- Holds the front bearing and grease seal of a hollow motor shaft, between motor and gear, in a robot joint.
- Datum: the gear's flat rear face, positive toward the motor.
- Aluminium motor case: Ø87 bore ending at a shoulder at 7.
- Bearing: 35 × 47 × 7, from 3 to 10. It takes roughly 200 N of thrust in both directions and must not come loose when the joint runs 50 °C warmer.
- Seal: 35 × 42 × 4, from −2 to 2.
- The gear's face has a Ø66 recess 2.5 deep, and an O-ring of 72 mm inside diameter that needs a flat face.
- The motor's winding is Ø58 inside and starts at 7.5; its rotor starts at 11.5.
- Grease on one side, a dry motor on the other. 900 a year.

The bearing reaches 3 mm past the case's shoulder, into the space inside the winding. A Ø55 hub follows it there, 1.5 mm clear of the copper all round. This overlap saves length in the joint.

The material is 6061, like the case, so the Ø87.03 press fit stays tight when warm. Against the steel bearing it is different: over 50 °C the seat grows by 47 × 50 × 11×10⁻⁶ = 0.026 mm more than the ring. A light press would let go, so the bore is Ø47.02 for retaining compound. Over π × 47 × 7 mm², 200 N is only 0.2 MPa, whichever way it pushes.

A Ø40 lip, 1 mm thick, separates bearing and seal. A Ø48 nose carries the seal into the gear's recess. The front face stops 0.1 mm short of the gear, which shuts the flange in without being held off its own seat. It is turned from thick tube, with outside and bearing seat in one chucking.

The model, in FreeCAD:

```python
"""Large bearing flange. The gear's flat rear face is at z = -13 here, and +z points toward the motor."""

import math
import FreeCAD as App
import Part
from FreeCAD import Vector

BEARING_BOND = 0.02  # play of a bearing ring that is held by retaining compound
TIGHT = 0.03  # interference of a pressed seat
LEAD = 0.5  # lead-in chamfer
# gear unit, size 25
gear_face, gear_length = -59, 46
# motor shaft, bearings and seals
front = (35, 47, 7)
seal = 42
front_lip = 1
flange = 87
# motor, carrier and brake
overhang = 3
FLANGE_PLAY = 0.1  # the carrier seats on the gear, not on the bearing flange
FRONT_HUB = 55  # the large motor's winding overhangs this hub of the bearing flange
GEAR_RECESS = 2.5
SHAFT_SEAL_WIDTH = 4
# heights along a joint's axis, from the output to the cap
gear_back = gear_face + gear_length
shaft_z = gear_back - GEAR_RECESS
seal_z = shaft_z + 0.5
front_z = seal_z + SHAFT_SEAL_WIDTH + front_lip
front_top = front_z + front[2]
flange_top = front_top - overhang


def chamfered(corners):
    """(radius, z) points from (diameter, z) corners; a third number chamfers its corner."""
    points, flat = [], [(c[0] / 2, c[1]) for c in corners]
    for k, (corner, here) in enumerate(zip(corners, flat)):
        if len(corner) == 2:
            points.append(here)
            continue
        for other in (flat[k - 1], flat[(k + 1) % len(flat)]):
            share = corner[2] / math.dist(here, other)
            points.append(tuple(a + (b - a) * share for a, b in zip(here, other)))
    return points


def half_section(corners):
    points = [Vector(r, 0, z) for r, z in chamfered(corners)]
    return Part.Face(Part.makePolygon(points + points[:1]))


def bearing_flange_section():
    """Pressed into the carrier, up to its shoulder, and shut in there by the gear. The front bearing is bonded in it, and takes the wave generator's thrust both ways."""
    face, lip_z, seat, bearing = gear_back + FLANGE_PLAY, front_z - front_lip, flange + TIGHT, front[1] + BEARING_BOND
    lip = [(seal - 2, front_z), (seal - 2, lip_z)]
    hub = [(FRONT_HUB, flange_top), (FRONT_HUB, front_top, 0.3)]
    return [(seal, seal_z, LEAD), (seal + 6, seal_z, 0.3), (seal + 6, face), (seat, face, LEAD), (seat, flange_top, 0.3), *hub,
            (bearing, front_top, 0.3), (bearing, front_z), *lip, (seal, lip_z)]


corners = bearing_flange_section()

result = half_section(corners).revolve(Vector(0, 0, 0), Vector(0, 0, 1), 360)
Part.show(result)
```
